Behind the screen of a robot's head, a frame part must carry the whole head on its mast. The datum is the head's centre, x across, y up.

The mast's mounting block, 50 mm square, is centred at y -173, with M5 threads 17 mm to each side, up and down. The front housing has M3 threads at x ±114, y -155, -14 and 150. A display controller needs four M3 fixings at x ±46, y -83.5 and -26.5, and two sensor brackets a pair each, 15 mm apart, round x ±78, y -156, each pair turned by 5 degrees so that its outer hole is the higher. Speakers fill the space beyond x ±110 from y -114 to -30. A hand may push the head's top, at y 190, with 20 N, and it should hardly give. Low mass matters, 1.3 m above the floor. 500 a year.

Stiffness at low mass asks for thick aluminium rather than thin steel. Flat 5052-H32, laser-cut, needs no bending or tool.

At 6 mm the plate is stiff enough to act as the head's backbone; at 4 mm it would bend 3.4 times as far. Strength is ample. The stress is highest at the mounting block's upper edge: 20 N x 338 mm = 6.8 N m, or 23 MPa if the block's width of 50 mm takes it all. Beside the large window, two strips of 19 mm remain: 20 N x 186 mm = 3.7 N m, or 16 MPa. The alloy yields at about 160 MPa.

That window, 204 x 134 mm, saves about 0.44 kg high up. It sits in the upper half, where the moment is smaller. Lower down the plate is solid, but narrows to 160 mm between the speakers. Its foot tapers round the mounting block.

M5 and M3 clearance holes serve block and housing. Controller and brackets get 4.2 mm holes for pressed-in M3 standoffs and nuts. Holes smaller than the thickness are drilled, as the laser cuts them poorly.

The part in build123d (millimetres):

```python
"""Head plate."""

from build123d import *

MOUNT_S = 1117
MOUNT_PITCH = 34
HEAD_T = 47
HEAD_WALL = 2.8
HEAD_MID = 1290
PANEL_T = 5.5
PLATE_T = 6
FOAM_FITTED = 4
PANEL_Z = HEAD_T - HEAD_WALL - PANEL_T
PLATE_Z = PANEL_Z - FOAM_FITTED - PLATE_T
MOUNT_Y = MOUNT_S - HEAD_MID
PLATE_SCREWS = [(x, y) for x in (-114, 114) for y in (-155, -14, 150)]
CONTROLLER_Y, CONTROLLER_HOLES = -55, (92, 57)
CHIN_AT = (78, -156)
CHIN_SPLAY = 5
CHIN_HOLES = 15
CLINCH_HOLE = {3: 4.2, 4: 5.4, 5: 6.4}  # for self-clinching nuts and standoffs, by thread
DOWN = (Align.CENTER, Align.CENTER, Align.MAX)
SIDES = (-1, 1)  # the robot's own right and left


def spot(at, way=(0, 0, 1), x_dir=None):
    """A place for a screw or hole; way points out of the work."""
    return Location(Plane(at, x_dir=x_dir, z_dir=way))


def spots(points, z, way=1):
    return [spot((p[0], p[1], z), (0, 0, way)) for p in points]


def grid(width, length, x=0, y=0):
    return [(x + a * width / 2, y + b * length / 2) for a in SIDES for b in SIDES]


def holes(places, d, depth, above=0):
    with Locations(*(p * Pos(0, 0, above) for p in places)):
        Cylinder(d / 2, depth + above, align=DOWN, mode=Mode.SUBTRACT)


CHIN_FEET = [Location((side * CHIN_AT[0], CHIN_AT[1], PLATE_Z), (0, 0, side * CHIN_SPLAY)) for side in SIDES]  # of the sensor brackets; their z is not used here, as the plate's back is drawn at z = 0
CHIN_SCREWS = [(side * CHIN_HOLES / 2, 0) for side in SIDES]
MOUNT_SCREWS = grid(MOUNT_PITCH, MOUNT_PITCH)
CONTROLLER_SCREWS = grid(*CONTROLLER_HOLES, 0, CONTROLLER_Y)
MOUNT_ON_PLATE = [(x, MOUNT_Y + y) for x, y in MOUNT_SCREWS]
CHIN_NUTS = [foot * p for foot in CHIN_FEET for p in spots(CHIN_SCREWS, PLATE_T)]

with BuildPart() as plate:
    with BuildSketch() as outline:
        half = [(30, MOUNT_Y - 26), (60, -163), (121, -163), (121, -146), (80, -128), (80, -40), (121, -23), (121, 160)]  # waisted beside the speakers
        Polygon(*half, *((-x, y) for x, y in half[::-1]), align=None)
        fillet(outline.vertices(), 5)
        with Locations((0, 71)):
            RectangleRounded(204, 134, 12, mode=Mode.SUBTRACT)
    extrude(amount=PLATE_T)
    holes(spots(PLATE_SCREWS, PLATE_T), 4, PLATE_T)
    holes(spots(MOUNT_ON_PLATE, PLATE_T), 5.5, PLATE_T)
    holes(spots(CONTROLLER_SCREWS + [tuple(p.position) for p in CHIN_NUTS], PLATE_T), CLINCH_HOLE[3], PLATE_T)

result = plate.part
```
